We need a cover for the front part of a walker's equipment box, 5 a year, for indoor use. Measure from the box's centre line and front face. The box is 494 mm wide at the front and widens by 13° a side. Two side covers begin 191.5 mm back. The lid rests on level flanges: 26 mm deep along the front, 48 mm along the sides, and one across the rear from 167 mm back.

An equipment tray lies on top. Its four M4 screws pass down through the lid at 205 mm either side, 16 and 178 mm back. A 0.9 kg computer stands on the tray. Two M4 screws reach it from below, 131 mm to the right, 36 and 116 mm back. The tray and the flanges carry the weight.

The lid closes a gap and is clamped between tray and flanges, so it needs no stiffness of its own. That makes it a flat sheet: 1.5 mm 5052-H32, laser-cut, with no folds, then painted white.

The outline follows the box, 494 mm wide in front and 582 mm at its rear edge, 191 mm back. This leaves 0.5 mm to the side covers, and the edge still lies on the rear flange. The corners are rounded by 2 mm so that they don't catch a sleeve.

All six holes are 4.5 mm for M4, which takes up small errors between folded flanges. Aluminium keeps the lid at about 0.4 kg; the same sheet in steel would weigh 1.2 kg and carry nothing more.

CAD program (CadQuery, mm):

```python
"""Lid. x = 0 is the box's centre line and the walker's right is -x; the front face is at y = -540 and y runs rearward; the underside is z = 0."""

import math
import cadquery as cq

CLEAR = {3: 3.4, 4: 4.5, 5: 5.5, 6: 6.6}  # clearance holes
THIN = 1.5
TAPER = 13  # each side of the box closes in toward the front
FRONT_Y, FRONT_HALF = -540, 247
SEAM_Y = -349
TRAY_SCREWS = [(x, y) for x in (-205, 205) for y in (-362, -524)]
COMPUTER_AT = (-131, -464)
COMPUTER_SCREWS = (-40, 40)


def tan(a):
    return math.tan(math.radians(a))


def side_x(y):
    """Half the box's width at y."""
    return FRONT_HALF + (y - FRONT_Y) * tan(TAPER)


def both_halves(points):
    return [*points, *[(-x, y) for x, y in reversed(points)]]


def computer_screws():
    return [(COMPUTER_AT[0], COMPUTER_AT[1] + y) for y in COMPUTER_SCREWS]


def make_lid():
    return (
        cq.Workplane("XY")
        .polyline(both_halves([(FRONT_HALF, FRONT_Y), (side_x(SEAM_Y), SEAM_Y)]))
        .close()
        .extrude(THIN)
        .edges("|Z")
        .fillet(2)
        .faces(">Z")
        .workplane(origin=(0, 0, 0))
        .pushPoints(TRAY_SCREWS + computer_screws())
        .hole(CLEAR[4])
    )


result = make_lid()
```
